We need the direction key of a toy gamepad. The same key serves four times per pad, so 400,000 a year. The thumb must feel which way it points.

Measure from the axis of the round cover that it sits in, and from the circuit board's top, z = 0. The cover's window is a rounded triangle: base 1.3 and tip 11.3 mm from the axis, 19.7 wide, corner radius 1.4, passing through material from z = 10.6 to 12.1. Below that the cover is hollow, 23 mm across, and a second key fills the far side of the axis.

A switch stands at 5.3 mm from the axis with its plunger's top at z = 4.3. The plunger is 3.4 mm wide, moves 0.3 mm, needs 1.6 N and pushes the key back up. The key goes in from below and must not come out at the top.

The switch already has a spring, so the key only has to pass the thumb's push down and stay in. That makes it a single ABS moulding.

Its outline leaves 0.2 mm in the window. The top stands at z = 13.1, 1 mm above the cover, so a full stroke of 0.3 mm still leaves it proud. A flange 1 mm thick reaches 0.9 mm outward, hooks under the cover and is trimmed to 22.5 mm across to clear the hollow. At rest it sits 0.3 mm below the cover, so the switch is never preloaded.

A stem runs down to the plunger. It is a cross of two ribs, each 2.8 mm wide and 0.7 mm thick at the root. The rest is hollow with walls of 1.15 mm, which avoids sink marks in the face. A solid round stem of that width would be more than twice as thick at its root as the 1.2 mm face, and would draw a mark into the arrow; the ribs stay just under 60% of the face.

The face has a field sunk by 0.35 mm with an arrow raised in it, and its edge is rounded by 0.6 mm.

CAD program (FreeCAD, mm):

```python
"""Arrow key. The cover's axis is x = y = 0; the circuit board's top, the brief's z = 0, is at z = 18.5 here (SENDER_TOP)."""

import math

import FreeCAD as App
import Part
from FreeCAD import Vector

DRAFT = 0.6
TACT_H = 4.3
KEY_FLOAT = 0.3
BEZEL_BORE_R = 12.7
DISC_Z = 30.6
DISC_T = 1.5
KEY_SEAT_Z = DISC_Z - DISC_T - KEY_FLOAT
KEY_BASE, KEY_APEX, KEY_HALF, KEY_CORNER_R, KEY_TOP_Z, KEY_STEM_Y = 1.5, 11.1, 9.65, 1.2, 31.6, 5.3
SENDER_Z = 16.9
SENDER_T = 1.6
SENDER_TOP = SENDER_Z + SENDER_T


def polygon(*points):
    points = [Vector(x, y, 0) for x, y in points]
    return Part.Face(Part.makePolygon(points + points[:1]))


def straight(face, z0, z1):
    """Extrudes the face from z0 to z1."""
    return face.translated(Vector(0, 0, z0)).extrude(Vector(0, 0, z1 - z0))


def key_outline(grow=0):
    """A triangle with round corners that points along +y."""
    corners = [(-KEY_HALF + KEY_CORNER_R, KEY_BASE + KEY_CORNER_R), (KEY_HALF - KEY_CORNER_R, KEY_BASE + KEY_CORNER_R), (0, KEY_APEX - KEY_CORNER_R)]
    return polygon(*corners).makeOffset2D(KEY_CORNER_R + grow)


def cross_outline(inset, z):
    """A cross of two 2.8 x 0.7 bars, drawn in by inset, with inner corners of that radius."""
    a, b = 1.4, 0.35
    end, side = a - inset, b - inset
    mid = b - inset * math.sqrt(0.5)
    edges = []
    for i in range(4):
        turn = App.Rotation(Vector(0, 0, 1), 90 * i)
        points = [(end, -side), (end, side), (b, side), (mid, mid), (side, b), (side, end)]
        p = [turn.multVec(Vector(x, y, 0)) + Vector(0, KEY_STEM_Y, z) for x, y in points]
        edges += [
            Part.LineSegment(p[0], p[1]).toShape(),
            Part.LineSegment(p[1], p[2]).toShape(),
            Part.Arc(p[2], p[3], p[4]).toShape(),
            Part.LineSegment(p[4], p[5]).toShape(),
        ]
    return Part.Wire(edges)


seat, field = KEY_SEAT_Z, KEY_TOP_Z - 0.35

part = straight(key_outline(), seat, KEY_TOP_Z)
part = part.makeFillet(0.6, [e for e in part.Edges if e.CenterOfMass.z > KEY_TOP_Z - 0.01])

lean = (KEY_TOP_Z - field) * math.tan(math.radians(30))
field_top = key_outline(-1.7).Wires[0].translated(Vector(0, 0, KEY_TOP_Z))
field_floor = key_outline(-1.7 - lean).Wires[0].translated(Vector(0, 0, field))
part = part.cut(Part.makeLoft([field_top, field_floor], True, True))

arrow = straight(polygon((-1.1, 4), (1.1, 4), (1.1, 5.6), (2, 5.6), (0, 7.6), (-2, 5.6), (-1.1, 5.6)), field, KEY_TOP_Z - 0.1)
part = part.fuse(arrow).removeSplitter()

flange = straight(key_outline(0.9), seat - 1, seat)
flange = flange.common(Part.makeCylinder(BEZEL_BORE_R - 1.45, 1, Vector(0, 0, seat - 1)))
part = part.fuse(flange).removeSplitter()
part = part.cut(straight(key_outline(-1.15), seat - 1, field - 1.2))

# a cross, so that the face doesn't sink at the arrow
stem_top, stem_end = field - 1.2, SENDER_TOP + TACT_H
stem_inset = (stem_top - stem_end) * math.tan(math.radians(DRAFT))
# the inner corners are all but sharp at the top
stem = Part.makeLoft([cross_outline(0.001, stem_top), cross_outline(stem_inset, stem_end)], True, True)
part = part.fuse(stem).removeSplitter()

result = part
Part.show(result)
```
